- Seals and holds the lead where it leaves a servo case.
- Datum: x = 0 at the case's end plane, z = 0 at its lower seam; mm.
- The end wall is about 1.2 thick and drafted: at the notch its outer face lies at x = 0.2, its inner face at x = 1.35 by the seam and 1.46 at the notch's top. The inner face is flat over the middle 4.9 of width and curves inward beyond, at a radius of 2.85. The notch is open at the seam, 5.8 wide there and 3.4 high, and its sides lean in by 1.8 degrees.
- A cover closes the notch from below. Its rim stands 0.8 up inside the wall. An O-ring of 0.8 cord lies in a groove in its face, stands 0.2 proud and runs under the grommet at x = 1.2.
- Lead: three PVC-covered cores side by side, each 1.3 in diameter, centred at z = 1.9.
- Outside, a relief in the frame leaves 8 of width and 4 of depth.
- The lead may be pulled with 20 N; rain, dust and grease.
- Quantity: 5,000 a year.

It must seal on three faces at once, the notch, the cores and the cover, so I make it 0.2 mm oversize on the notch's sides and top, and its core holes 1.0 mm for 1.3 mm cores. Its underside is flat, for the cover and its O-ring to press on. Nitrile rubber stands the grease. Compression moulding suits the small piece, and the rubber is soft enough for the inner flange to strip out of the mould.

A 0.9 mm flange outside and a 1.3 mm one inside trap the wall, with 0.2 to 0.3 mm of play. The inner one overlaps the notch by at least 0.6 mm on three sides and starts 0.85 mm up, to clear the cover's rim. A pull on the lead therefore bears on the wall. The squeeze alone would let the cores slip, so they are bonded in as well. The cores touch, so their holes run together in a slot 0.65 mm high, and the rubber does not reach the bottom of the grooves between them. The adhesive must fill these grooves too, or water creeps in along them.

Outside, a tapered nose 2 mm long eases the bend of the lead. The grommet stands out 3.1 mm from the wall and is 7 mm wide, which fits the relief.

The model, in build123d:

```python
"""Grommet. Sits in the notch of the end wall, which its inner flange catches on three sides; x = 0 is the case's end plane, 0.2 outside the wall's face at the notch; z = 0 is the low seam."""

from math import sqrt
from build123d import *

LENGTH = 40.5
WIDTH = 20.2
LOW_SEAM = 2.6
WALL = 1.2
ROOM_CORNER, ROOM_R = 5.2, 3  # corner cuts of the case's eight-sided inside, and their rounding
LOW_ROOM = 0.15  # at the seam the case's inside is this much smaller a side
CORE_DRAFT = 1.8
NOTCH_W, NOTCH_TOP = 5.8, 6  # for the grommet
SPIGOT_H = 0.8
LEAD_D = 1.3
LEAD_Z = 4.5
FLANGE_T, INNER_FLANGE_T, FLANGE_OVER, NOSE_L = 0.9, 1.3, 0.6, 2
GROMMET_SQUEEZE, LEAD_GRIP = 0.2, 0.15  # a side, in the notch and on the cores


def room(inset=0):
    """The eight-sided inside of the case, seen from above; the inner flange is shaped to it."""
    with BuildSketch() as s:
        Rectangle(LENGTH - 2 * (WALL + inset), WIDTH - 2 * (WALL + inset))
        chamfer(s.vertices(), ROOM_CORNER - inset * (2 - sqrt(2)))
        fillet(s.vertices(), ROOM_R - inset)
    return s.sketch


inside, high = LOW_ROOM + 0.12, NOTCH_TOP - LOW_SEAM
with BuildPart() as flange:
    with BuildSketch(Plane.YZ), Locations((0, SPIGOT_H + 0.05)):
        RectangleRounded(NOTCH_W + 2 * FLANGE_OVER, high + FLANGE_OVER - SPIGOT_H, 0.5, align=(Align.CENTER, Align.MIN))
    extrude(amount=WALL + inside + INNER_FLANGE_T)
    extrude(Pos(LENGTH / 2, 0) * room(inside), 2 * high, mode=Mode.INTERSECT)
with BuildPart() as p:
    with BuildSketch(Plane.YZ):
        Trapezoid(NOTCH_W + 2 * GROMMET_SQUEEZE, high + GROMMET_SQUEEZE, 90 - CORE_DRAFT, align=(Align.CENTER, Align.MIN))
    extrude(amount=WALL + inside + 0.1)
    with BuildSketch(Plane.YZ):
        RectangleRounded(NOTCH_W + 2 * FLANGE_OVER, high + FLANGE_OVER, 0.5, align=(Align.CENTER, Align.MIN))
    extrude(amount=-FLANGE_T)
    with BuildSketch(Plane.YZ.offset(-FLANGE_T)), Locations((0, LEAD_Z - LOW_SEAM)):
        RectangleRounded(NOTCH_W + 0.4, high, 1.2)
    extrude(amount=-NOSE_L, taper=10)
    add(flange.part)
    with BuildSketch(Plane.YZ), Locations((0, LEAD_Z - LOW_SEAM)):
        Rectangle(2 * LEAD_D, LEAD_D / 2)
        with GridLocations(LEAD_D, 0, 3, 1):
            Circle(LEAD_D / 2 - LEAD_GRIP)
    extrude(amount=5, both=True, mode=Mode.SUBTRACT)

result = p.part
```
